At a robot's elbow, four taper roller bearings, their spacers and a sleeve are stacked on a 60 mm shaft. This part closes the stack at the shaft's end and keeps it clamped.

- Datum: outer face of the last bearing's inner ring (bearing 32012), 60 mm bore, about 78 mm outside, with a 1.5 mm corner at the bore.
- The shaft ends 1 mm inside that face. It has four M8 threads, 16 mm deep, on a 42 mm circle.
- An emergency stop pushes the inner rings apart with about 21 kN; the stack must not open.
- The rollers and cage beside the inner ring must stay free.
- A cap leaves a room 84 mm across and 16 mm deep from the datum, screw heads included.
- It runs in grease, and comes off only when the bearings are changed.
- Quantity: 300 a year.

The clamp force must stay well above 21 kN. Four M8 screws at about 19 kN each give 76 kN, and because the shaft stops 1 mm short, all of it goes into the bearing rings.

A plain disc is enough, turned from C45 bar and then drilled. At 68 mm across it overlaps the 60 mm bore by 4 mm all round and stays on the inner ring. The ring's rounded corner and the disc's 0.5 mm chamfer leave a flat contact from 63 to 67 mm across, about 410 mm². It bears roughly 76,000 / 410 = 185 MPa, below the 300 MPa or so at which C45 bar yields.

The room is 16 mm deep, so the screw heads can't stand on top of a stiff disc. I make it 14 mm thick and sink the heads 8 mm, flush with its face. That leaves 6 mm under each head and 2 mm to the cap. An M8 × 20 screw then reaches 13 mm into the shaft. The disc is blackened.

The model, in CadQuery:

```python
"""Retainer 60."""

import cadquery as cq

CLEAR = {3: 3.4, 4: 4.5, 5: 5.5, 6: 6.6, 8: 9, 10: 11, 12: 13.5, 16: 17.5, 20: 22}
HEAD = {3: 5.5, 4: 7, 5: 8.5, 6: 10, 8: 13, 10: 16, 12: 18, 16: 24, 20: 30}


def screw_holes(body, count, pcd, size, sunk):
    """Clearance holes, counterbored so deep."""
    return (
        body.faces(">Z")
        .workplane(origin=(0, 0, 0))
        .polarArray(pcd / 2, 0, 360, count)
        .cboreHole(CLEAR[size], HEAD[size] + (2 if size > 6 else 1), sunk)
    )


END_PLATE_T = 14
END_SCREWS = (4, 42)


def end_plate(bore):
    """A thick retainer's shape, and its holes."""
    body = (
        cq.Workplane("XY")
        .circle((bore + 8) / 2)
        .extrude(END_PLATE_T)
        .faces("<Z or >Z")
        .edges()
        .chamfer(0.5)
    )
    return screw_holes(body, *END_SCREWS, 8, 8)


result = end_plate(60)
```
